The owner of a pool robot opens its lid with one wet thumb, pushing this part toward the tail against a spring of 6.7 N at rest and 13 N after 5 mm. It rides in the lid and catches under a fixed roof on the hull. In mm, with y tailward from the front axle and z from the floor, the roof's underside is z 201.5, its rear edge y 51.2 and its mouth 30 wide. The lid's rails carry the part at z 198.5, x ±26.5, with stops facing the tail at y 60. A panel above has a pocket 60 wide from y 76 to 118, and its top is z 208. The pocket's front wall ends over the part at z 201.5 and keeps it from tipping up, and the panel's front has a mouth 29 wide for the bolt. The spring, 6.4 across, runs from y 131 forward to y 112.8 at z 201.5. The lid should catch by itself when pushed down, and hold 60 N upward. Chlorinated water; 30,000 a year.

Bolt and button move together, so I make them one piece. Acetal slides on the lid's rails without grease, and a mould with a straight pull gives the whole shape.

A flat frame, 2.6 mm thick and 58.8 mm wide, runs in the 60 mm pocket. Its shoulders rest on the stops at y 60. The button rises from the rear of the frame to 2.6 mm above the panel, hollow beneath, and its back face takes the spring.

The bolt is 28 mm wide and reaches y 47.5, so it catches by about 3.7 mm. After 5 mm of travel it is clear of the roof. Its nose has a ramp of 53°, which drives the slide back when the lid is pushed down.

The neck behind the nose is the weakest section. There 60 N × 10.7 mm bends a section of 28 × 2.6 mm to about 20 MPa, well within what acetal bears.

The model, in build123d:

```python
"""Latch. Bolt, frame and button in one; the button is pressed toward the tail."""

import math
from build123d import *

TRIM = 2.2  # thickness of the button's top
DRAFT = 1
TRIM_R = TRIM / 2
PANEL_TOP = 208
POCKET_X = 30
LATCH_Z = 198.6
LATCH_T = 2.6
BUTTON_BACK = 112.8
BOLT_TIP, BOLT_SHOULDER = 47.5, 60
BUTTON = [(23, 97, 2), (28, 103, 2), (28, BUTTON_BACK, 1)]


def both(half):
    """A whole outline from its +x half."""
    return [*half, *((-p[0], *p[1:]) for p in reversed(half))]


def oblong(length, width, r=0.0, x=0.0, y=0.0):
    return [(x + a * length / 2, y + b * width / 2, r) for a, b in ((1, -1), (1, 1), (-1, 1), (-1, -1))]


def shrunk(points, inset, least=0.3):
    """A counter-clockwise outline (x, y, corner radius) with its sides moved in by one size, or by one for each side; no round corner gets tighter than least."""
    out, count = [], len(points)
    inset = inset if isinstance(inset, list) else [inset] * count
    for k, p in enumerate(points):
        here = Vector(*p[:2])
        a, b = (here - Vector(*points[k - 1][:2])).normalized(), (Vector(*points[(k + 1) % count][:2]) - here).normalized()
        turn = a.cross(b).Z
        spot = here + (b * inset[k - 1] - a * inset[k]) / turn
        r = p[2] if len(p) > 2 else 0
        out.append((spot.X, spot.Y, r and max(r - math.copysign(1, turn) * (inset[k - 1] + inset[k]) / 2, least)))
    return out


def outline(points, z=0.0):
    """A closed wire at height z through corners (x, y, radius)."""
    corners, edges = [], []
    for k, p in enumerate(points):
        here = Vector(p[0], p[1], z)
        a, b = ((Vector(q[0], q[1], z) - here).normalized() for q in (points[k - 1], points[(k + 1) % len(points)]))
        r, half = p[2] if len(p) > 2 else 0, math.acos(a.dot(b)) / 2
        corners.append((here + a * (r / math.tan(half)), here + (a + b).normalized() * (r / math.sin(half) - r), here + b * (r / math.tan(half)), r))
    for (a, mid, b, r), after in zip(corners, corners[1:] + corners[:1]):
        if r:
            edges.append(Edge.make_three_point_arc(a, mid, b))
        edges.append(Edge.make_line(b, after[0]))
    return Wire(edges)


def stack(*rings):
    """A solid with straight sides through outlines, each given as (corners, z)."""
    return Solid.make_loft([outline(*ring) for ring in rings], ruled=True)


def taper(points, z0, z1, draft=DRAFT, inset=0.0):
    """A prism from the outline at z0 that narrows toward z1."""
    if not draft:
        return Solid.extrude(Face(outline(shrunk(points, inset), z0)), (0, 0, z1 - z0))
    return stack((shrunk(points, inset), z0), (shrunk(points, inset + abs(z1 - z0) * math.tan(math.radians(draft))), z1))


def eased(body, way, r):
    """A body with the edges round its top (1) or its bottom (-1) rounded."""
    return body.fillet(r, max(body.faces(), key=lambda f: f.area * (way * f.normal_at().Z > 0.7)).edges())


top, button = LATCH_Z + LATCH_T, both(BUTTON)
frame = both([(14, BOLT_TIP + 5.9), (14, BOLT_SHOULDER), (POCKET_X - 0.6, BOLT_SHOULDER, 1), (POCKET_X - 0.6, BUTTON_BACK, 4)])
with BuildPart() as latch:
    add(taper(frame, LATCH_Z, top, 0))
    add(taper(oblong(48, 24, 2, 0, 84), LATCH_Z, top, 0), mode=Mode.SUBTRACT)
    add(taper(button, top, PANEL_TOP + 2.6, 3))
    fillet(latch.edges().group_by(Axis.Z)[-1], 1.5)
    add(eased(taper([(x, y, 2 + TRIM_R + 0.9) for x, y, _ in button], LATCH_Z, PANEL_TOP + 0.4, 3, 2), 1, TRIM_R), mode=Mode.SUBTRACT)
    with BuildSketch(Plane.YZ):  # the bolt's nose, whose ramp of 53 degrees rides over the keeper
        Polygon(*((BOLT_TIP + y, top - z) for y, z in ((0, 0), (0, 0.6), (4.7, 6.8), (5.7, 6.8), (5.9, LATCH_T), (5.9, 0))), align=None)
    extrude(amount=14, both=True)

result = latch.part
```
